- Job: carries a brushless motor's rotor and drives the first gear of a track drive.
- Datum: the rear face of the front bearing; plus is toward the gear.
- Front bearing 6203 (bore 17), 0 to 12. Lip seal for 17 mm, 16 to 23.
- Gear to drive: 97 teeth, module 1, 20 degrees, shift -0.4; face 34 to 46; centre distance 55. The ratio is 97:13.
- Rotor: bore 20 with a 6 x 6 x 25 key, -38 to -2.
- Brake hub: bore 14 with a 5 x 5 x 16 key, -68 to -52.
- Rear bearing 6001 (bore 12), -79 to -71.
- Ring magnet: bore 8 with a flat 3 mm from the axis, -85.5 to -82.5. Its angle to the rotor's key matters.
- Bearing and seal go on from the gear end.
- 2.7 N m at 3,000 rpm, 5.3 N m peak; brake 4 N m.
- Grease at the gear, dry behind the seal.
- 600 a year.

A 13-tooth pinion of module 1 has a root of only 11.3 mm, too little for a bore and key. So pinion and shaft are one piece of 16MnCr5: turned, hobbed, case-hardened, and ground on the seats.

A shift of +0.4 thickens the teeth and keeps the centre distance at 55. The tip is then 15.8 mm, so the 17 mm bearing and seal pass over it. The neck behind the teeth is 11 mm, just under the root, and lets the hob run out. It is the weakest place: 870 N of tooth load x 17 mm is 15 N m, or 113 MPa of bending at the peak.

From the tail the diameters rise from 8 to 12, 14 and 20 mm, so magnet, bearing, brake and rotor all go on from there. A 24 mm collar stops the rotor and the front bearing. The rotor's seat is 0.03 mm over its bore. The magnet's flat is milled in line with the rotor's keyway, which sets the angle without adjustment.

CAD program (CadQuery, mm):

```python
"""Motor shaft, along Z with the gear toward +Z. The brief's datum, the rear face of the front bearing, lies at z = 121."""

import math
import cadquery as cq

FIRST_MODULE = 1
PINION_TEETH = 13
SHIFT = 0.4
BACKLASH = 0.06
MOTOR_BEARING_Z = (42, 121)
MOTOR_PINION = (154, 168)
KEYS = {"small": (5, 5, 16, 3, 2.3), "rotor": (6, 6, 25, 3.5, 2.8)}  # DIN 6885: b, h, l, t1, t2
STATOR_Z = (85, 117)
ROTOR_BORE = 20
END_PLATE = 2
MAGNET_FLAT = 3
FRONT_PILOT_Z = 144
SHIELD_FLOOR = 50
BRAKE_BORE = 14
BRAKE_FLANGE = 3
RING_MAGNET, MAGNET_Z = (8, 12, 3), 35.5


def polar(radius, angle):
    return radius * math.cos(math.radians(angle)), radius * math.sin(math.radians(angle))


def steps(start, *stages, edge=0.5):
    """Points (r, z) along diameters (d, to z), with a chamfer on every corner that stands out."""
    points = []
    for k, (d, end) in enumerate(stages):
        for z, way, other in ((start, 1, stages[k - 1][0] if k else None), (end, -1, stages[k + 1][0] if k + 1 < len(stages) else None)):
            rise = (d - other) / 2 if other else math.inf
            size = min(edge, round(0.3 * rise, 1)) if rise > 0.6 else 0
            points += [(d / 2 - size, z), (d / 2, z + way * size)][::way] if size else [(d / 2, z)]
        start = end
    return points


def tip_diameter(module, teeth, shift):
    return module * (teeth + 2 + 2 * shift)


def gear(module, teeth, shift):
    """The outline of a 20 degree involute gear, with a tooth on +X."""
    pitch, pressure = module * teeth / 2, math.radians(20)
    base, tip, root = pitch * math.cos(pressure), tip_diameter(module, teeth, shift) / 2, pitch - module * (1.25 - shift)
    half = (module * (math.pi / 2 + 2 * shift * math.tan(pressure)) - BACKLASH) / (2 * pitch) + math.tan(pressure) - pressure
    start = max(base, root + 0.3 * module)
    radii = [start + (tip - start) * (k / 4) ** 1.5 for k in range(5)]
    flank = [(r, math.degrees(half - math.tan(math.acos(base / r)) + math.acos(base / r))) for r in radii]
    foot, top = flank[0][1], flank[-1][1]
    sketch = cq.Workplane("XY")
    for k in range(teeth):
        at = k * 360 / teeth
        sketch = (
            sketch.spline([polar(r, at - a) for r, a in flank])
            .threePointArc(polar(tip, at), polar(tip, at + top))
            .spline([polar(r, at + a) for r, a in flank[::-1]])
            .threePointArc(polar(root, at + 180 / teeth), polar(start, at + 360 / teeth - foot))
        )
    return sketch.close()


def key_plane(shaft, z, key):
    """The floor of a shaft's keyway, on its +X side."""
    return cq.Plane(origin=(shaft / 2 - key[3], 0, z), xDir=(0, 0, 1), normal=(1, 0, 0))


def key_seat(shaft, z, key):
    return cq.Workplane(key_plane(shaft, z, key)).slot2D(key[2], key[0]).extrude(key[1])


SLIP, TIGHT = 0.02, 0.01  # off a shaft that a keyed hub slides on; on a bearing's seat (k6)
ROTOR_Z, ROTOR_SEAT, MAGNET_SHOULDER = (STATOR_Z[0] - END_PLATE, STATOR_Z[1] + END_PLATE), ROTOR_BORE + 0.03, MAGNET_Z + RING_MAGNET[2]
MOTOR_SHAFT = steps(
    MAGNET_Z - 1,
    (RING_MAGNET[0] - 2 * SLIP, MAGNET_SHOULDER),
    (12 + TIGHT, SHIELD_FLOOR),
    (BRAKE_BORE - SLIP, ROTOR_Z[0] - 1),
    (ROTOR_SEAT, ROTOR_Z[1]),
    (24, MOTOR_BEARING_Z[1]),
    (17 + TIGHT, FRONT_PILOT_Z),
    (11, MOTOR_PINION[0]),
    (tip_diameter(FIRST_MODULE, PINION_TEETH, SHIFT), MOTOR_PINION[1]),
)
KEY_AT = {"brake": (BRAKE_BORE, SHIELD_FLOOR + BRAKE_FLANGE + 8, KEYS["small"]), "rotor": (ROTOR_BORE, sum(ROTOR_Z) / 2, KEYS["rotor"])}


def tooth_gaps(module, teeth, shift, face):
    """What the hob takes from a blank."""
    width = face[1] - face[0]
    return (
        cq.Workplane("XY")
        .circle(tip_diameter(module, teeth, shift) / 2 + 1)
        .extrude(width)
        .cut(gear(module, teeth, shift).extrude(width))
        .translate((0, 0, face[0]))
    )


def make_motor_shaft():
    flat = cq.Workplane("XY", origin=(MAGNET_FLAT, 0, MAGNET_SHOULDER - RING_MAGNET[0])).box(
        RING_MAGNET[0], RING_MAGNET[0], RING_MAGNET[0], centered=(False, True, False)
    )
    return (
        cq.Workplane("XZ")
        .polyline([*MOTOR_SHAFT, (0, MOTOR_SHAFT[-1][1]), (0, MOTOR_SHAFT[0][1])])
        .close()
        .revolve(360, (0, 0, 0), (0, 1, 0))
        .cut(tooth_gaps(FIRST_MODULE, PINION_TEETH, SHIFT, MOTOR_PINION))
        .cut(key_seat(*KEY_AT["brake"]))
        .cut(key_seat(*KEY_AT["rotor"]))
        .cut(flat)  # milled in line with the rotor's keyway
    )


result = make_motor_shaft()
```
